- A bright badge that closes the look of each end of a small camera barrel. It carries no load beyond fingers and knocks.
- 12,000 a year.
- Datum: the cap's open edge, x outward, y along the oval's long axis.
- The cap is a 31.5 x 24 mm oval with end radii of 10.5. Its end face is at x 6.6, and its edge is rounded over the outer 2.4 mm or so.
- The cap will get a pocket cut to this part's outline, 0.1 mm larger all round, with its floor at x 5.2. The floor is 1.3 mm thick, with open space behind.
- Two 2.55 mm holes go through the floor at y ±6.
- It must look like polished metal and have no mark on the visible face.

Polished metal at this size is cheapest as moulded ABS, plated with copper, nickel and a thin top layer of chrome. The outline is the cap's own oval, drawn in by 3.2 mm. That gives 25.1 x 17.6 mm and leaves a narrow flat land before the cap's edge begins to round. The plate is 1.2 mm thick and lies 0.2 mm below the cap's face, so a knock lands on the cap and not on the chrome. A 0.5 mm radius softens the front edge.

Two 2.4 mm pegs place it and hold it while the glue sets. They are 2.2 mm long, so they stand 0.9 mm out behind the cap's floor. That free end is the one place where a gate mark neither shows nor touches anything, so the part is fed there. The pegs' tips have a 0.3 mm chamfer to find their holes.

Each peg is a cross of two 0.5 mm blades, which is 0.7 mm thick where they meet. A solid peg would be 2.4 mm thick behind a 1.2 mm plate, where about 0.7 mm is the most that leaves no sink, and polished chrome shows every hollow. The part can still be fed through the cross, at the tip. The cross is 2.4 mm across: the plating adds about 0.03 mm a side, which leaves 0.09 mm of play in the hole.

The part in FreeCAD (millimetres):

```python
"""End badge."""

import math
import FreeCAD as App
import Part
from FreeCAD import Vector

BARREL_H = 31.5
BARREL_D = 24
BARREL_END_R = 10.5
BARREL_RISE = BARREL_H / 2 - BARREL_END_R
FLANK_R = ((BARREL_D / 2) ** 2 + BARREL_RISE ** 2 - BARREL_END_R ** 2) / (BARREL_D - 2 * BARREL_END_R)
SHELL_HALF_L = 23
BARREL_HALF_L = 29.6
INSERT_IN, INSERT_T, INSERT_PEG_Y = 3.2, 1.2, 6
TRIM_PEG_D = 2.4
PEG_BLADE = 0.5


def polar(r, degrees):
    return r * math.cos(math.radians(degrees)), r * math.sin(math.radians(degrees))


def both(half):
    return -half, half


def oval(inset, x):
    """The barrel's section of four arcs, at x."""
    half_d = BARREL_D / 2
    meet = math.degrees(math.atan2(FLANK_R - half_d, BARREL_RISE))
    y, z = polar(BARREL_END_R - inset, meet)
    y += BARREL_RISE
    edges = []
    for k in (1, -1):
        edges.append(Part.Arc(Vector(x, k * y, -k * z),
                              Vector(x, k * (BARREL_H / 2 - inset), 0),
                              Vector(x, k * y, k * z)).toShape())
        edges.append(Part.Arc(Vector(x, k * y, k * z),
                              Vector(x, 0, k * (half_d - inset)),
                              Vector(x, -k * y, k * z)).toShape())
    return Part.Wire(edges)


CAP_L = BARREL_HALF_L - SHELL_HALF_L
CAP_FLOOR = CAP_L - INSERT_T - 0.2
INSERT_PEGS = [(y, 0) for y in both(INSERT_PEG_Y)]

top = CAP_FLOOR + INSERT_T
taper = INSERT_T * math.tan(math.radians(2))
badge = Part.makeLoft([oval(INSERT_IN, CAP_FLOOR), oval(INSERT_IN + taper, top)], True, True)
badge = badge.makeFillet(0.5, [e for e in badge.Edges if e.CenterOfMass.x > top - 0.01])

peg_x = CAP_FLOOR - 2.2
for y, z in INSERT_PEGS:
    peg = Part.makeCylinder(TRIM_PEG_D / 2, 2.2, Vector(peg_x, y, z), Vector(1, 0, 0))
    peg = peg.makeChamfer(0.3, [e for e in peg.Edges if e.CenterOfMass.x < peg_x + 0.01])
    peg.rotate(Vector(peg_x, y, z), Vector(1, 0, 0), 45)   # keeps the seam clear of the blades
    # leaves each peg a cross of thin blades, which don't sink the face
    blade_y = Part.makeBox(2.2, 4, PEG_BLADE, Vector(peg_x, y - 2, z - PEG_BLADE / 2))
    blade_z = Part.makeBox(2.2, PEG_BLADE, 4, Vector(peg_x, y - PEG_BLADE / 2, z - 2))
    cross = blade_y.fuse(blade_z).removeSplitter()
    badge = badge.fuse(peg.common(cross))

result = badge.removeSplitter()
Part.show(result)
```
